- A closed loop on top of a hired quadcopter, for a numbered cloth band 10 mm wide. Staff fit and remove it without tools.
- Datum: centre plane, and the tops of two aluminium rails that fall 8.5 degrees toward the tail.
- Each rail runs from 6.5 to 8.3 mm off the centre plane and is 3.2 mm high, with a 0.6 mm chamfer on its outer top edge.
- A plate lies between the rails, its top 0.95 mm below theirs. Beside each rail it has a notch 6 mm long, reaching in to 5.3 mm from the centre plane.
- Fingers tug at the band, and the craft tumbles in crashes.
- Needed: 3,000 a year.

A part that snaps over metal rails and gets tugged should stretch rather than crack, so it is moulded in TPU.

Each leg clasps its own rail. Outside, a wall 1.3 mm thick ends in a hook that reaches 0.8 mm under the rail, with a 1.4 mm ramp to spread it on the way down. A leg with only a hook could spread and let go, so a toe goes down inside the rail, into the plate's notch. Hook wall and toe then hold the rail between them, with 0.1 mm of squeeze.

The bar is 1.1 mm thick and leaves an opening that reaches 3.2 mm above the rails. It is 13.6 mm wide, and 10.8 mm between the toes, enough for the band. The hoop is 4 mm long, and its end faces stand upright on the sloping rails. The mould opens along the rails and parts half way between those faces, so the hooks need no slides.

The model, in CadQuery:

```python
"""Hoop."""

import math
import cadquery as cq

CHEEK_OUT = 8.3
CHEEK_CHAMFER = 0.6
BROW = (-35, 21.7)
SLOPE = 8.5  # the rails fall toward the tail
RAIL_H, RAIL_IN = 3.2, 6.5  # inner face
HOOP_Y, HOOP_L, HOOP_TOP = -6.4, 4, 21.8
HOOP_WALL, HOOP_IN, HOOP_BAR = 1.3, 6.8, 1.1
HOOP_HOOK, HOOK_RAMP, HOOK_PLAY = 0.8, 1.4, 0.05  # ramped hooks under the rails
TOE_T = 1.2
TOE_L = 2.2
TOE_LAND = 0.9
SQUEEZE = 0.2  # half of it is the squeeze on each rail; the whole is the hook's lead-in and the height of its edge
RAIL = cq.Location((0, *BROW), (-SLOPE, 0, 0))  # y along the rails, z = 0 on their top


def on_rail(s, h=0):
    """y and z of the point s along the rails and h above their top."""
    return (RAIL * cq.Location((0, s, h))).toTuple()[0][1:]


def rounded(corners):
    """A sketch through corners (x, y, radius)."""
    points = [c[:2] for c in corners]
    sketch = cq.Sketch().polygon(points + points[:1])
    for x, y, r in corners:
        if r:
            sketch.reset().vertices(cq.selectors.NearestToPointSelector((x, y, 0))).fillet(r)
    return sketch.reset()


def both_sides(half):
    return half + [(-x, y, r) for x, y, r in reversed(half) if x]


HOOP_S = (HOOP_Y - BROW[0]) / math.cos(math.radians(SLOPE))
HOOP_H = (HOOP_TOP - on_rail(HOOP_S)[1]) * math.cos(math.radians(SLOPE))

out, hook, catch, toe = CHEEK_OUT + HOOP_WALL, CHEEK_OUT - HOOP_HOOK, -RAIL_H - HOOK_PLAY, RAIL_IN + SQUEEZE / 2
foot = catch - SQUEEZE - HOOK_RAMP
half = [(out, HOOP_H, 0.8), (out, foot, 0.4), (CHEEK_OUT + SQUEEZE, foot, 0), (hook, catch - SQUEEZE, 0), (hook, catch, 0), (CHEEK_OUT, catch, 0), (CHEEK_OUT, -CHEEK_CHAMFER, 0), (CHEEK_OUT - CHEEK_CHAMFER, 0, 0),
        (toe, 0, 0), (toe, -TOE_LAND, 0), (toe - HOOP_HOOK, -TOE_L, 0), (toe - TOE_T, -TOE_L, 0), (toe - TOE_T, 0.4, 0.5), (HOOP_IN, 1.4, 1), (HOOP_IN, HOOP_H - HOOP_BAR, 0.5)]
# its faces stand upright on the sloping rails
upright = cq.Workplane("XY").box(3 * out, HOOP_L, 6 * HOOP_H).rotate((0, 0, 0), (1, 0, 0), SLOPE)
hoop = (
    cq.Workplane("XZ")
    .placeSketch(rounded(both_sides(half)))
    .extrude(HOOP_L, both=True)
    .intersect(upright)
)

result = hoop
```
